- Closes the underside of a carrier's upper body over the left track, and is the face by which that body is sealed and screwed to the hull.
- Datum: middle plane; x forward; heights from this part's underside.
- Body: 2 mm steel. In plan its outside runs through (x, out) −677, 242; −456, 414; 388, 414; 896, 242.
- Hull: a flat ledge 4 mm below. Between them lies a foam seal, which along the side covers 241 to 266 out and pushes up with 0.9 N per mm of length.
- Seven M6 screws come up from below, 257 out, at x −590, −480, −269, 9, 226, 410 and 790. Nobody can reach above them once the body is closed.
- The track's lugs pass about 18 mm below and throw mud and stones.
- 60 made yearly, welded in and coated.

The seal sets the shape. Between the screws at x 410 and 790 it pushes on a free length of 380 mm, and plain thin sheet would bow up and leak there. So the inner edge, 232 out, is folded up into a lip 20 mm high. With it, the bow works out at about half a millimetre, out of a squeeze of 2.

The lip allows 1.5 mm S235, laser-cut with that single fold. The underside stays flat from the lip to the skirt, so the seal along the side meets one face.

The outline is the body's own, drawn in by 2.5 mm: its 2 mm sheet, and a gap of 0.5 along the skirt for the weld to close. Drawn in by the sheet alone, the floor would be 1569 mm long in a room of 1569, and folded, welded sheet isn't that true. At 1568 it drops inside the skirt, and is welded along it. The seven holes are 8.7 mm for self-clinching M6 nuts, as nobody can hold a loose nut up there.

The part in OpenSCAD (millimetres):

```openscad
// Left sponson floor. Closes the shell over a track, and takes the screws from the tub. Its upturned lip keeps it flat on the gasket between them.

$fn = 96;

THIN = 2;
BEND_R = 3;
CLINCH_HOLE = 8.7;  // for an M6 clinch nut
DECK_HALF = 242;
SIDE_HALF = 414;
TAIL_X = -677;
SIDE_REAR = -456;
NOSE_X = 896;
SIDE_FRONT = 388;
LEDGE_SCREW_Y = 257;
LEDGE_SCREW_X = [-590, -480, -269, 9, 226, 410, 790];  // where a driver gets up from below, past the suspension's pins on the hull's side
SPONSON_T = 1.5;
SPONSON_IN = 232;
SPONSON_LIP = 20;
SKIRT_GAP = 0.5;  // play to drop inside the skirt; the weld closes it
eps = 0.01;

function arc(c, r, from, to) =
    let (n = $fn / 4)
    [for (i = [0:n]) let (a = from + (to - from) * i / n) c + r * [cos(a), sin(a)]];

// The section of the bent sheet: the lip, the bend and the floor
module section() {
    bend = [SPONSON_IN + SPONSON_T + BEND_R, SPONSON_T + BEND_R];
    polygon(concat(
        [[SPONSON_IN, SPONSON_LIP]],
        arc(bend, BEND_R + SPONSON_T, 180, 270),
        [[SIDE_HALF, 0], [SIDE_HALF, SPONSON_T]],
        arc(bend, BEND_R, 270, 180),
        [[SPONSON_IN + SPONSON_T, SPONSON_LIP]]
    ));
}

// The floor from above, inside the skirt, with its screw holes
module outline() {
    difference() {
        offset(delta = -THIN - SKIRT_GAP)
            polygon([
                [TAIL_X, 0], [NOSE_X, 0], [NOSE_X, DECK_HALF],
                [SIDE_FRONT, SIDE_HALF], [SIDE_REAR, SIDE_HALF], [TAIL_X, DECK_HALF]
            ]);
        for (x = LEDGE_SCREW_X)
            translate([x, LEDGE_SCREW_Y])
                circle(d = CLINCH_HOLE);
    }
}

intersection() {
    translate([TAIL_X, 0, 0])
        rotate([90, 0, 90])
            linear_extrude(NOSE_X - TAIL_X)
                section();
    translate([0, 0, -eps])
        linear_extrude(SPONSON_LIP + 2 * eps)
            outline();
}
```
